A bracket is needed for the ends of the handrail posts on a patient lift. The post is a 35 mm tube that pivots on a shoulder screw, 10 mm in diameter with a 50 mm shoulder, whose nut tightens against the shoulder's end. A plastic washer of 3.2 mm lies on each side of the tube. The pivot axis is 28 mm from the mounting surface, and the tube's end needs 22 mm of free radius around it.

Two M6 screws, 27 mm either side of the pivot along the rail, fix the bracket. In the worst case it sits on the crown of a round tube, so it is supported only along its middle line. The post pushes with 1.6 kN and swings about 8° each way. Four per machine, 400 a year; hands come near it.

Tube and washers take 41.4 mm, and the screw's shoulder is 50 mm long. A U of 4 mm sheet fills that exactly: 50 mm outside, 42 mm inside. The nut then stops on the shoulder and can't squeeze the sides onto the post.

The floor is the weak place on a round tube. Each side brings 800 N, 23 mm from the supported middle. The base is 70 mm long, less two 6.6 mm screw holes, which leaves 151 mm³ and gives 122 MPa. S235 carries that and bends easily, so nothing stronger is needed.

Above the 4 mm floor there is 24 mm to the pivot, so the post's end turns freely. The sides taper from the full base to ears of 17 mm radius round the 10.2 mm pin holes, which leaves no corner round the pin for a hand to catch. The blank is laser-cut and folded twice with a 4 mm inside radius.

The part in OpenSCAD (millimetres):

```openscad
// Post clevis.

$fn = 96;
eps = 0.01;

SIDES = [-1, 1];
CLEAR_6 = 6.6;

PIN_HOLE = 10.2;
PIN_L = 50;
CLEVIS_T = 4;
CLEVIS_R = 4;
CLEVIS_EAR = 17;
CLEVIS_PIN = 28;
CLEVIS_L = 70;
CLEVIS_SCREWS = 27;

CLEVIS_TOP = CLEVIS_PIN + CLEVIS_EAR;

// An upright outline from bottom to top, with its two lower corners rounded.
module trough(width, bottom, top, r) {
    hull() {
        for (s = SIDES)
            translate([s * (width / 2 - r), bottom + r])
                circle(r);
        translate([-width / 2, top - 1])
            square([width, 1]);
    }
}

// The side view of the bent strip: a floor and two upright cheeks.
module ribbon() {
    difference() {
        trough(PIN_L, 0, CLEVIS_TOP + eps, CLEVIS_R + CLEVIS_T);
        trough(PIN_L - 2 * CLEVIS_T, CLEVIS_T, CLEVIS_TOP + 2 * eps, CLEVIS_R);
    }
}

// The outline of the cheeks: a wide foot that closes round an ear, with the pin hole.
module eared() {
    shoulder = CLEVIS_T + CLEVIS_R + 2;
    difference() {
        hull() {
            translate([-CLEVIS_L / 2, 0])
                square([CLEVIS_L, shoulder]);
            translate([0, CLEVIS_PIN])
                circle(CLEVIS_EAR);
        }
        translate([0, CLEVIS_PIN])
            circle(PIN_HOLE / 2);
    }
}

module clevis() {
    difference() {
        intersection() {
            rotate([90, 0, 0])
                linear_extrude(CLEVIS_L + 2 * eps, center = true)
                    ribbon();
            rotate([90, 0, 90])
                linear_extrude(PIN_L + 2 * eps, center = true)
                    eared();
        }
        for (s = SIDES)
            translate([0, s * CLEVIS_SCREWS, -eps])
                cylinder(h = CLEVIS_T + 2 * eps, r = CLEAR_6 / 2);
    }
}

clevis();
```
